This conductor takes 361 A from the outer end of a 400 V aluminium foil coil up to its aluminium phase busbar. Heights are from the coil's lower end, distances forward from its axis.

The foil, 410 mm high, ends on a flat 103 mm forward. A hard cylinder of 112.1 mm inside radius is slid over coil and lead, and reaches 420 high. Outside it is the 10 kV winding, insulated up to 420.

Above, an earthed clamp starts at 476 and reaches 121 forward, so you must go round it. The coil's other lead steps forward at 453 to 459 and then rises with its front face at 139. Keep at least 10 mm from its step and from the 10 kV insulation.

At 485 to 515 timber cleats hold you, with your back face at 151. The busbar laps your front from 575 to 615.

Short circuits reach 8 kA and drive the two leads apart. Oil gets to 100 °C. Build rate: 3,600 a year.

The tight spot is under the hard cylinder. A flat bar of 40 x 6 mm lying on the foil's flat has its corners at radius √(20² + 109²) = 110.8, which leaves 1.3 mm. An 8 mm bar would reach 112.8 and foul it.

That section is 240 mm², so 361 A gives 1.5 A/mm². The bar is aluminium 1350, which conducts well and welds to foil and busbar without a joint between different metals.

It runs the coil's whole height, so each part of the foil feeds straight into it and no current has to crowd towards one end.

Two right-angle bends step it 48 mm forward. The level part lies at 433 to 439, with 13 mm to the insulation below and 14 to the other lead above. The bends have a 9 mm inside radius, one and a half times the thickness.

From there it rises straight through the cleats and ends at 615, level with the busbar's top edge, for a full 40 x 40 mm lap.

The part in OpenSCAD (millimetres):

```openscad
// Finish lead.

$fn = 96;

PACKETS = [[150, 55], [135, 85], [115, 111], [90, 132], [60, 148]];  // sheet width, stack over both sides
BEAM_W = 45;
LINER_T = 2;
COIL_H = 420;
BAR_W = 40;
BAR_T = 6;
BAR_BEND_R = 9;
// outer end of the foil
FINISH_Y = -106;
FINISH_JOG = 16;
PHASE_UP = 175;
CLEAT_T = 12;
CORE_Y = PACKETS[len(PACKETS) - 1][1] / 2;
BEAM_Y = CORE_Y + LINER_T;
CLEAT_PITCH = CLEAT_T + BAR_T;
START_OUT_Y = -BEAM_Y - BEAM_W - CLEAT_T - BAR_T / 2;
FINISH_OUT_Y = START_OUT_Y - CLEAT_PITCH;
FINISH_LINE = [
    [FINISH_Y, 0],
    [FINISH_Y, COIL_H + FINISH_JOG],
    [FINISH_OUT_Y, COIL_H + FINISH_JOG],
    [FINISH_OUT_Y, COIL_H + PHASE_UP + BAR_W / 2]
];

function direction(a, b) = (b - a) / norm(b - a);
function right_of(d) = [d[1], -d[0]];

// Points of a square bend of middle radius r, shifted to the right by side.
function bend(corner, a, b, r, side) =
    let (turn = sign(a[0] * b[1] - a[1] * b[0]),
         centre = corner + r * (b - a),
         steps = $fn / 4)
    [for (i = [0 : steps])
        let (t = 90 * i / steps)
        centre + (r + turn * side) * (a * sin(t) - b * cos(t))];

// One edge of the strip, with square bends along its middle line.
function strip_edge(line, r, side) =
    let (n = len(line))
    concat(
        [line[0] + side * right_of(direction(line[0], line[1]))],
        [for (i = [1 : n - 2])
            each bend(line[i], direction(line[i - 1], line[i]),
                      direction(line[i], line[i + 1]), r, side)],
        [line[n - 1] + side * right_of(direction(line[n - 2], line[n - 1]))]
    );

function reversed(points) = [for (i = [len(points) - 1 : -1 : 0]) points[i]];

// The edge view of a bent strip, from its middle line and inside radius.
module bent_section(middle_line, thickness, radius) {
    r = radius + thickness / 2;
    polygon(concat(
        strip_edge(middle_line, r, thickness / 2),
        reversed(strip_edge(middle_line, r, -thickness / 2))
    ));
}

rotate([90, 0, 90])
    linear_extrude(height = BAR_W, center = true)
        bent_section(FINISH_LINE, BAR_T, BAR_BEND_R);
```
